The middle tray of a serving rack rests on one small support at each side.

- Datum: the tray's underside, midway along the support.
- The rack's side plate is 2 mm stainless, upright, its inner face 229 mm from the rack's middle plane. It has two 4.1 mm rivet holes, 88 apart, 18 below the datum.
- The tray's two M4 screws come down from above, 195 mm from the middle plane and 104 apart.
- The support goes in from the front after the side plates are up, and only the outside of the side plate is open for riveting.
- Load on each: 25 N from the tray and 140 N from a guest leaning on its front edge, 197 mm ahead of the datum; up to twice that at a corner.
- Dishes stand on a tray below; hands reach in past the support.
- Wet wiping. 600 a year.

A plain angle suits both the rivets and the screws. It is 4 mm stainless 304, laser-cut and bent once, so it wipes clean like the plate it sits on. It is 140 mm long, which leaves at least 15 mm beyond the tray screws.

The load acts 34 mm in from the side plate: 165 × 34 = 5.6 N m. In 2 mm sheet like the side plate's, that would be about 60 MPa near the bend if it were spread evenly. But the lean tips the tray on to the front end, 70 mm ahead of the datum, while the rear screw, 52 mm behind it, holds the tray down. From the lean alone the front end takes 140 × 249 / 122 = 286 N, and 570 N when it doubles at a corner. That is 19 N m, or about 420 MPa over the front half of the bend in 2 mm sheet, and 304 yields at about 210. So the support is 4 mm thick, which brings this to about 105 MPa. It takes rivets for a grip of 6 mm, and the rack's designer is asked for screws 10 mm long instead of 8 in this tray. It still needs a load test, together with the side plate. The moment also pulls on the rivets. The upright leg is 28 mm deep, so its lower edge, less a break of 0.3 mm, bears 9.7 mm below them, and the front one alone takes 286 × 34 / 9.7 = 1.0 kN, or 2.0 kN at a corner. The rivets must therefore be stainless, not aluminium.

The shelf leg reaches 54 mm inward, past the screws, with room for clinch nuts in 5.4 mm holes. That saves holding loose nuts from below. The free corners are rounded to 5 mm for the hands that reach past. Edges left sharp by the laser could still cut those hands, so the outline is broken by 0.3 mm all round, on both faces.

The part in CadQuery (millimetres):

```python
"""Ledge."""

import cadquery as cq

ARM_X = 187
TRAYS = {"top": (-237, 933, ((153, -129), (ARM_X, -306))), "middle": (-269, 780, ((195, -190), (195, -294))), "bottom": (-309, 634, ((195, -205), (195, -370)))}
LEDGE_T, RACK_X, LEDGE_X = 4, 229, 175  # 2 mm sheet would yield when a guest leans on a front corner
LEDGE_L, LEDGE_H, RIVET_PITCH, RIVET_DROP, RIVET_HOLE = 140, 28, 88, 18, 4.1
CLINCH_HOLE = 5.4
EDGE_BREAK = 0.3  # for the hands that reach past
LEDGE_Y = sum(y for _, y in TRAYS["middle"][2]) / 2

# The section of a bent sheet, with an inside radius of LEDGE_T
angle = (
    cq.Workplane("XZ")
    .moveTo(RACK_X, -LEDGE_H)
    .lineTo(RACK_X, -2 * LEDGE_T)
    .tangentArcPoint((RACK_X - 2 * LEDGE_T, 0), relative=False)
    .lineTo(LEDGE_X, 0)
    .lineTo(LEDGE_X, -LEDGE_T)
    .lineTo(RACK_X - 2 * LEDGE_T, -LEDGE_T)
    .tangentArcPoint((RACK_X - LEDGE_T, -2 * LEDGE_T), relative=False)
    .lineTo(RACK_X - LEDGE_T, -LEDGE_H)
    .close()
)
ledge = angle.extrude(LEDGE_L / 2, both=True)
ledge = ledge.edges("(|Z and <X) or (|X and <Z)").fillet(5)
# the outline on both faces, without the short lines across the sheet and the long ones beside the bend; the holes stay sharp, for the clinch nuts
ledge = ledge.edges().filter(lambda e: LEDGE_T + 1 < e.Length() < LEDGE_L - 1).chamfer(EDGE_BREAK)
ledge = (
    ledge.copyWorkplane(cq.Workplane("XY"))
    .pushPoints([(x, y - LEDGE_Y) for x, y in TRAYS["middle"][2]])
    .hole(CLINCH_HOLE, 2 * LEDGE_T)
)
ledge = (
    ledge.copyWorkplane(cq.Workplane("YZ", origin=(RACK_X, 0, -RIVET_DROP)))
    .rarray(RIVET_PITCH, 1, 2, 1)
    .hole(RIVET_HOLE, 2 * LEDGE_T)
)

result = ledge
```
